A frame round a horizontal arm joins a plastic slide, which runs on the arm, to an upright column. Datum: the arm's axis and the middle of the column's depth; x right, y back, z up.

- The arm, 48 wide and 30 high, passes through freely.
- Slide: top face at z = 17, M3 threads at x = ±7, y = -7 and 17, and 3 mm pins at x = 0, y = -13 and 20.
- Column: flat face at x = 25, y = ±25; M3 screws come through it at y = ±14.5, z = -22 and 20.
- A plastic block lies flat on top at z = 23, from x = -38 to 24.5, y = ±25. It has a 3 mm pin at x = 0, y = -19.5, and M3 screws at x = -4 and 15, y = 0.
- Load: 20 N, with 0.75 N m of roll about the arm.
- At the rear stop a wall is 3 mm behind y = 25.
- Splashes; 250 a year.

The column can close the fourth side, so the frame only has to be a channel open to the right. That lets a cutter clear it from one side. I mill it from 6061-T6 bar and powder coat it white, with the pin holes and threads plugged: even 0.06 mm of powder on the wall would close a 3.02 mm hole to 2.9 mm, too tight for its pin.

The opening, x = -25 to 25 and z = ±17, leaves 1 mm beside the arm and 2 mm above and below. Slide and top block fix the upper wall at 6 mm. The lower one is 10 mm. The left wall runs out to x = -38, flush with the block, and is 13 mm thick.

The column's screws are 42 mm apart in height, so the roll loads them with 0.75/0.042 = 18 N. The upper ones have only 1.5 mm of metal above and below.

From the top come two reamed 3.02 mm pin holes for the slide, and screw holes counterbored 2 mm, so low heads stay under the block. An M3 set screw from the front clamps the block's pin.

The model, in build123d:

```python
"""Y carriage."""

from build123d import *

RIGHT = (1, 0, 0)
FRONT = (0, -1, 0)
UP = (0, 0, 1)
SIDES = (-1, 1)
PITCH = {3: 0.5, 4: 0.7, 5: 0.8, 6: 1}
CLEAR = {3: 3.4, 4: 4.5, 5: 5.5, 6: 6.6}
FLAG_D = 3
PIN_SLIP = 3.02
Y_CARRIAGE_LEFT, Y_CARRIAGE_BOTTOM, Y_CARRIAGE_TOP, WINDOW_X, WINDOW_Z = -38, -27, 23, 25, 17
CARRIAGE_SCREWS, SLIDE_PINS = [(i * 7, y) for i in SIDES for y in (-7, 17)], [(0, -13), (0, 20)]
CARRIAGE_SINK = 2
FOOT_PIN_Y = -19.5
PIN_SCREW_Z = 20
COLUMN_D = 50
COLUMN_SCREWS = [(y, z) for y in (-14.5, 14.5) for z in (-22, 20)]
FOOT_SCREW_X = (-4, 15)


def facing(point, way):
    """A place at the point whose z looks along way."""
    return Location(Plane(point, x_dir=(0, 1, 0) if way[0] else (1, 0, 0), z_dir=way))


def block(x0, x1, y0, y1, z0, z1, mode=Mode.ADD):
    with Locations(((x0 + x1) / 2, (y0 + y1) / 2, (z0 + z1) / 2)):
        Box(abs(x1 - x0), abs(y1 - y0), abs(z1 - z0), mode=mode)


def rod(d, z0, z1, mode=Mode.ADD):
    with Locations((0, 0, (z0 + z1) / 2)):
        Cylinder(d / 2, abs(z1 - z0), mode=mode)


def holes(points, way, d, depth, lead=0):
    """Holes into the face that looks along way, with a 90 degree lead-in or countersink."""
    with Locations(*[facing(p, way) for p in points]):
        rod(d, -depth, 0, Mode.SUBTRACT)
        if lead:
            Cone(d / 2, d / 2 + lead, lead, align=(Align.CENTER, Align.CENTER, Align.MAX), mode=Mode.SUBTRACT)


def tapped(points, way, size, depth):
    """Blind threads, drilled three pitches deeper."""
    holes(points, way, size, depth)
    holes(points, way, size - PITCH[size], depth + 3 * PITCH[size])


y = COLUMN_D / 2
with BuildPart() as carriage:
    block(Y_CARRIAGE_LEFT, WINDOW_X, -y, y, Y_CARRIAGE_BOTTOM, Y_CARRIAGE_TOP)
    block(-WINDOW_X, WINDOW_X, -y, y, -WINDOW_Z, WINDOW_Z, Mode.SUBTRACT)
    holes([(u, v, Y_CARRIAGE_TOP) for u, v in CARRIAGE_SCREWS], UP, 6.6, CARRIAGE_SINK)
    holes([(u, v, Y_CARRIAGE_TOP) for u, v in CARRIAGE_SCREWS], UP, CLEAR[3], Y_CARRIAGE_TOP - WINDOW_Z)
    holes([(u, v, Y_CARRIAGE_TOP) for u, v in SLIDE_PINS], UP, PIN_SLIP, Y_CARRIAGE_TOP - WINDOW_Z)
    holes([(0, FOOT_PIN_Y, Y_CARRIAGE_TOP)], UP, FLAG_D + 0.1, Y_CARRIAGE_TOP - WINDOW_Z)  # for the pin that locates the plastic block on top
    holes([(0, -y, PIN_SCREW_Z)], FRONT, 3, y + FOOT_PIN_Y)
    holes([(x, 0, Y_CARRIAGE_TOP) for x in FOOT_SCREW_X], UP, 3, Y_CARRIAGE_TOP - WINDOW_Z)
    tapped([(WINDOW_X, v, z) for v, z in COLUMN_SCREWS], RIGHT, 3, 7)

result = carriage.part
```
